A small cast box on the back of a welding robot's base holds a circuit board, and needs a lid that also carries the board's data socket; 500 a year. Measured from the middle of the box's mouth, with y up, the box is 82 mm wide and 160 high outside with 7 mm corners, has M4 threads at x ±34, y ±73, and carries a 1 mm rubber gasket that is pressed to 0.8. The socket has a 27 mm square flange, 3 mm thick, with M3 x 6 screws on a 28 mm circle and a body of 19.4 mm that passes through the lid, and its short lead runs to a plug on the board at x 0, y 58; welding spatter and dust must stay out.

The lid is a flat plate, so I laser-cut it from 5052 sheet and powder-coat it. At 500 a year no tool is worth buying. It follows the box's outline, 82 x 160 with 7 mm corners, and has 4.5 mm holes over the four M4 threads.

The socket's screws settle the thickness. They reach 3 mm past the flange, so in 4 mm of sheet they hold by six turns of M3 and end inside the plate. That saves four nuts behind the lid.

The body passes a 20 mm hole at y 40. This is 18 mm from the board's plug as seen from the front, so the lead stays short, and the socket's flange ends at y 53.5, well below the upper lid screws.

The model, in FreeCAD:

```python
"""Resolver box lid."""

import FreeCAD as App
import Part
from FreeCAD import Vector
from math import cos, radians, sin


def polar(r, angle):
    return r * cos(radians(angle)), r * sin(radians(angle))


def circle(d, count, first=0.0):
    """Points evenly spaced on a bolt circle."""
    return [polar(d / 2, first + 360 * k / count) for k in range(count)]


BOX_WIDTH = 82
BOX_HEIGHT = 160
LID = 4
LID_SCREWS = [(x, y) for x in (-BOX_WIDTH / 2 + 7, BOX_WIDTH / 2 - 7) for y in (-BOX_HEIGHT / 2 + 7, BOX_HEIGHT / 2 - 7)]
DATA_HOLE, DATA_SCREWS, DATA_Y = 20, circle(28, 4, 45), 40  # M23 square flange socket


def box_lid(*holes):
    lid = Part.makeBox(BOX_WIDTH, BOX_HEIGHT, LID, Vector(-BOX_WIDTH / 2, -BOX_HEIGHT / 2, 0))
    corners = [e for e in lid.Edges if e.BoundBox.ZLength > LID / 2]
    lid = lid.makeFillet(7, corners)
    tools = [Part.makeCylinder(d / 2, LID + 2, Vector(x, y, -1)) for d, points in holes for x, y in points]
    return lid.cut(tools)


result = box_lid(
    (DATA_HOLE, [(0, DATA_Y)]),
    (4.5, LID_SCREWS),
    (3, [(x, DATA_Y + y) for x, y in DATA_SCREWS]),
)
Part.show(result)
```
